This hollow shaft takes belt drive into the wrist gear of a surgical arm. Measure from the gear housing's rear face, with plus toward the gear.

- Two 17 × 26 × 5 ball bearings carry it, at −10 to −5 and −3 to +2.
- The gear's wave generator sits at +3 to +9. Its bore is 16 mm with two flats, 15 across.
- A belt pulley with the same bore and flats sits at −20.5 to −12. Both pairs of flats are in line.
- A 12.6 mm cable tube passes through the shaft and turns at its own speed, so it must not touch.

Peak torque is 0.36 N m at 3,600 rpm, reversing. Grease from the gear reaches the front end. We need 120 a year.

Everything is set by what has to fit between a 12.6 mm tube and a 16 mm bore. I bore the shaft 13.5, which leaves 0.45 mm round the tube. The flats are 14.95 mm across, which leaves a wall of 0.725 mm under them, and only 0.71 mm at the low end of their tolerance. At 0.36 N m the shear there is about 1.5 MPa, so torque is no worry. The press fits are. With 0.03 mm of interference, a steel wave generator squeezes the full wall to about 380 MPa and the wall under the flats to about 530. C45 yields at 300 to 400, so I make the shaft from 42CrMo4, bought quenched and tempered, which yields at about 750.

Accuracy matters more. I turn the shaft from 42CrMo4 bar, mill the flats, and grind the seats: 17.008 mm for the bearings, and 16.03 for the pulley and wave generator, so both press on. The flats carry the torque if a press fit slips. At 15 mm across, the same as those in the bores, a shaft milled slightly large would jam, so they are milled to 14.95 mm, +0/−0.03.

A collar of 20 mm diameter fills the 2 mm between the rear bearing and the pulley and gives both a shoulder. One journal, 13 mm long, serves both bearings, so they are ground in line in one pass. The ends have small lead-ins for pressing.

The model, in build123d:

```python
"""Input shaft, of 42CrMo4, quenched and tempered."""

import math
from dataclasses import dataclass
from build123d import *

FAR = 2000
LEAD_IN = 0.5
CAP_HEAD = {2: 3.8, 2.5: 4.5, 3: 5.5, 4: 7, 5: 8.5, 6: 10, 8: 13, 10: 16}  # ISO 4762


def spun(profile):
    """The solid of a closed (r, z) profile about Z."""
    return Solid.revolve(Face(Wire.make_polygon([(r, 0, z) for r, z in profile])), 360, Axis.Z)


def ring(inner, outer, z0, z1):
    return spun([(inner, z0), (outer, z0), (outer, z1), (inner, z1)])


def block(x=(-FAR, FAR), y=(-FAR, FAR), z=(-FAR, FAR)):
    return Solid.make_box(*(abs(b - a) for a, b in (x, y, z)), Plane(origin=(min(x), min(y), min(z))))


def chamfered(profile, size=LEAD_IN):
    """An anticlockwise (r, z) profile with a lead-in on each square outside corner."""
    points, out = [Vector(*p) for p in profile], []
    for before, p, after in zip(points[-1:] + points, points, points[1:] + points):
        a, b = p - before, after - p
        cut = min(size, 0.3 * a.length, 0.3 * b.length)
        square = a.normalized().cross(b.normalized()).Z > 0.9 and p.X > 0
        out += [p - a.normalized() * cut, p + b.normalized() * cut] if square else [p]
    return [(round(p.X, 3), round(p.Y, 3)) for p in out]


def turn(profile, mode=Mode.ADD):
    """Sketches an (r, z) profile and revolves it in the part being built."""
    with BuildSketch(Plane.XZ) as section:
        Polygon(*profile, align=None)
    revolve(section.sketch, Axis.Z, mode=mode)


SHAFT_BORE_R = 6.75
SHAFT_R = 8.5
SHAFT_COLLAR_R = 10
CAM_SEAT_R = 8
PRESS = 0.015  # on the radius of ground seats
FLAT = 0.5  # depth of the two flats in each bore that takes torque
FLAT_PLAY = 0.025  # between each of them and the shaft's, which are milled to 14.95 +0/-0.03 across
BALL_W = 5
JOURNAL_R = SHAFT_R + 0.004
GROUND_SEATS = (JOURNAL_R, CAM_SEAT_R + PRESS, SHAFT_COLLAR_R + PRESS)
ROLLER_W = 8  # section of the slim crossed-roller bearings
SPIGOT = 2
CLAMP_T = 3
POST_R = 19
POST_H = 10
ENCODER_T = 2.5
MOTOR_RING_GAP = 0.5


@dataclass(frozen=True)
class Size:
    """A joint size. Screw circles are (thread, radius)."""

    name: str
    gear: str
    bearing: str
    ratio: int
    rated: float
    peak: float
    cup_length: float
    cup_r: float
    ring_r: float
    ring_width: float
    ring_screws: tuple
    cup_screws: tuple
    output_screws: tuple
    mount_screws: tuple
    roller_r: float
    windows: tuple
    stator_r: float
    stator_length: float
    rotor_r: float
    motor_torque: float
    brake_length: float
    brake_torque: float
    lead_r: float
    grams: tuple  # gear set, crossed-roller bearing, motor, brake
    ring_count: int = 12
    clamp_count: int = 8
    boss_z: float = 4
    seat_z: float = -12
    shoulder: float = 2  # of the sensor, under the bearing
    roller_section: tuple = (ROLLER_W, ROLLER_W)  # height, width
    brake_screw_r: float = POST_R

    body_r = property(lambda s: s.roller_r + 2 * ROLLER_W)
    race_r = property(lambda s: s.roller_r + s.roller_section[0])
    boss_r = property(lambda s: max(s.body_r, s.race_r + 6.75))
    clamp_r = property(lambda s: math.ceil(s.boss_r))
    flange_r = property(lambda s: s.mount_screws[1] + CAP_HEAD[s.mount_screws[0]] / 2 + 0.25)
    pocket_r = property(lambda s: s.flange_r + 0.25)
    seal_r = property(lambda s: math.ceil(s.pocket_r + 1))
    rim_r = property(lambda s: s.windows[1] + 0.5)
    pilot_r = property(lambda s: s.roller_r - 0.5)
    roller_z = property(lambda s: s.boss_z + s.shoulder)
    nose_z = property(lambda s: s.roller_z + s.roller_section[1])
    front_z = property(lambda s: s.nose_z + SPIGOT)
    free_z = property(lambda s: s.nose_z + CLAMP_T + 1)
    floor_z = property(lambda s: s.boss_z + 6)
    ring_z = property(lambda s: s.boss_z - s.cup_length)
    joint_z = property(lambda s: s.ring_z - 1 - SPIGOT)  # where the motor housing meets the gear housing
    # levels of the motor, from joint_z
    bulkhead = -6.5
    stator_end = property(lambda s: s.bulkhead - 1 - s.stator_length)
    motor_end = property(lambda s: s.stator_end - 1 - SPIGOT)
    brake_end = property(lambda s: s.stator_end - 1 - s.brake_length)
    back = property(lambda s: s.brake_end - BALL_W - 1.5)
    tail = property(lambda s: s.back - MOTOR_RING_GAP - ENCODER_T)
    board = property(lambda s: s.back - POST_H)


SIZE_20 = Size(
    name="20", gear="size 20 flat", bearing="CRBS508 V", ratio=160, rated=28, peak=40, cup_length=14, cup_r=25.5, ring_r=35,
    ring_width=6, ring_screws=(2.5, 31), cup_screws=(3, 10.7), output_screws=(3, 21.7), mount_screws=(3, 44.5), roller_r=25,
    windows=(14, 17.8), stator_r=25, stator_length=16, rotor_r=15.5, motor_torque=0.3, brake_length=10, brake_torque=0.4,
    lead_r=19.5, grams=(130, 85, 110, 90), seat_z=-10,
)


def flats(r, z0, z1):
    """What two flats take off a seat of that radius, to clear those in its hub."""
    return [ring(r - 2 * FLAT, r + 0.1, z0, z1) & block(x=(side * (r - FLAT - FLAT_PLAY), side * 2 * r)) for side in (-1, 1)]


PULLEY_W = 8.5
CARRIER_END = SPIGOT - 2 * BALL_W - 2
PULLEY_Z = CARRIER_END - 2


def input_shaft_profile(stock=0):
    journal, seat, _ = (r + stock for r in GROUND_SEATS)
    tail, tip = PULLEY_Z - PULLEY_W, SPIGOT + 1 + SIZE_20.ring_width
    return chamfered([
        (SHAFT_BORE_R, tail), (seat, tail), (seat, PULLEY_Z), (SHAFT_COLLAR_R, PULLEY_Z), (SHAFT_COLLAR_R, CARRIER_END),
        (journal, CARRIER_END), (journal, SPIGOT + 1), (seat, SPIGOT + 1), (seat, tip), (SHAFT_BORE_R, tip),
    ], 0.3)


INPUT_SHAFT_FLATS = [(CAM_SEAT_R, SPIGOT + 1, SPIGOT + 1 + SIZE_20.ring_width), (CAM_SEAT_R, PULLEY_Z, PULLEY_Z - PULLEY_W)]

with BuildPart() as shaft:
    turn(input_shaft_profile())
    for seat in INPUT_SHAFT_FLATS:
        add(flats(*seat), mode=Mode.SUBTRACT)

result = shaft.part
```
